A split gear wheel takes the play out of a resolver drive. You design the half that is fixed to the resolver. Let z = 0 be the plane where the halves meet, z toward the resolver. The resolver's 3.05 mm shaft has a shoulder at z = 5.5 and ends at z = -7, with a flat on its last 5 mm. The resolver's rotor is 14 mm across and weighs 22 g with its shaft. The steel pinion has 30 teeth, module 0.5, 20°, on a 22.6 mm centre, reaches from z = -2.5 to 2.5, and turns twice for one turn of the wheel. The other half, 2.5 mm thick with an 8 mm bore, must turn freely on yours without coming off. A spring between them pushes with 3 N on a 1.5 mm pin in your half at x = 6.7, y = -3. The housing floor is at z = -8. The wheel accelerates at up to 5,200 rad/s². 1,000 a year.

Twice the pinion's teeth makes 60. Brass C360 turns and hobs easily and runs well on a steel pinion and under the other half.

Inertia works against the spring, so the toothed disc is only 2 mm thick, about 12 g. Speeding it up takes some 7 N mm, and the resolver's rotor 3 N mm more. The spring gives 3 N x 6.7 mm = 20 N mm, twice the sum.

On the resolver side a 7.96 mm journal carries the other half. It runs on to z = 5.5, where it stops against the shaft's shoulder, so the wheel needs no setting along the axis. An E-clip in a 6 mm groove leaves the loose half 0.05 mm of end play, and up to 0.15 mm when the 0.7 mm clip shifts in its 0.8 mm groove.

On the other side a 10 mm hub, 5 mm long, takes an M3 set screw onto the flat and ends 1 mm above the floor. The 3.07 mm bore runs through both, 12.5 mm long, which keeps the disc square.

CAD program (build123d, mm):

```python
"""Master wheel."""

from math import acos, cos, degrees, hypot, pi, radians, sin, tan
from build123d import *

LEAD_IN = 0.5
SLIP = 0.04
GEAR_SCREW = (3, 3)
E_CLIP = (6, 0.8, 0.7, 12, 5.2)
MODULE = 0.5
PRESSURE_ANGLE = 20
BACKLASH = 0.04
MASTER_TEETH = 60
WHEEL = (3.07, 2, 10, 5)
JOURNAL_D = 8
JOURNAL_L = 5.5
LOOSE_T = 2.5
LOOSE_PLAY = 0.05
WHEEL_PIN = (1.5, 4)
WHEEL_PIN_X = 6.7
WHEEL_PIN_Y = 3
WHEEL_CLIP_AT = LOOSE_T + LOOSE_PLAY


def polar(r, angle, *z):
    return (r * cos(radians(angle)), r * sin(radians(angle)), *z)


def contour(*corners):
    """A turned outline as (diameter, z); a third number chamfers that corner."""
    points = []
    for k, (d, z, *chamfer_size) in enumerate(corners):
        if not chamfer_size:
            points.append((d, z))
            continue
        for to_d, to_z, *_ in (corners[k - 1], corners[(k + 1) % len(corners)]):
            share = chamfer_size[0] / hypot((to_d - d) / 2, to_z - z)
            points.append((d + (to_d - d) * share, z + (to_z - z) * share))
    return points


def half_section(points):
    with BuildSketch(Plane.XZ) as section:
        with BuildLine():
            Polyline([(d / 2, z) for d, z in points], close=True)
        make_face()
    return section.sketch


def band(bore, outside, start, end):
    return half_section([(bore, start), (outside, start), (outside, end), (bore, end)])


def bore_section(points):
    """All that lies between an outline and the axis."""
    wall = points[points[0][1] == points[1][1]:len(points) - (points[-1][1] == points[-2][1])]
    return half_section([(0, wall[0][1]), *wall, (0, wall[-1][1])])


def top_plane(x, y, z):
    """A plane that faces +y; its own y points to -z."""
    return Plane((x, y, z), x_dir=(1, 0, 0), z_dir=(0, 1, 0))


WHEEL_JOURNAL = contour((0, JOURNAL_L), (JOURNAL_D - SLIP, JOURNAL_L, LEAD_IN), (JOURNAL_D - SLIP, 0))


def gear_outline(teeth):
    """Involute teeth, the first on +x."""
    pitch_r = MODULE * teeth / 2
    base_r, root_r, tip_r = pitch_r * cos(radians(PRESSURE_ANGLE)), pitch_r - 1.25 * MODULE, pitch_r + MODULE

    def involute(r):
        angle = acos(min(base_r / r, 1))
        return tan(angle) - angle

    flank = [(r, degrees((pi * MODULE / 2 - BACKLASH) / (2 * pitch_r) + involute(pitch_r) - involute(r))) for r in (root_r, pitch_r, tip_r)]
    with BuildSketch() as outline:
        with BuildLine():
            for k in range(teeth):
                rising, falling = ([polar(r, k * 360 / teeth + side * half) for r, half in flank] for side in (-1, 1))
                ThreePointArc(rising)
                Line(rising[-1], falling[-1])
                ThreePointArc(falling)
                Line(falling[0], polar(root_r, (k + 1) * 360 / teeth - flank[0][1]))
        make_face()
    return outline.sketch


def hub_bore(bore, start, end):
    return bore_section(contour((2 * bore, start), (bore, start, 0.3), (bore, end, 0.3), (2 * bore, end)))


teeth = MASTER_TEETH

bore, face, hub_d, hub_l = WHEEL
with BuildPart() as wheel:
    extrude(gear_outline(teeth), face, dir=(0, 0, -1))
    revolve(band(0, hub_d, -face - hub_l, -face))
    revolve(bore_section(WHEEL_JOURNAL))
    revolve(band(E_CLIP[0], JOURNAL_D, WHEEL_CLIP_AT, WHEEL_CLIP_AT + E_CLIP[1]), mode=Mode.SUBTRACT)
    revolve(hub_bore(bore, -face - hub_l, JOURNAL_L), mode=Mode.SUBTRACT)
    with BuildSketch(top_plane(0, 0, -face - hub_l / 2)):
        Circle(GEAR_SCREW[0] / 2)
    extrude(amount=hub_d, mode=Mode.SUBTRACT)
    with Locations((WHEEL_PIN_X, -WHEEL_PIN_Y)):
        Hole(WHEEL_PIN[0] / 2)

result = wheel.part
```
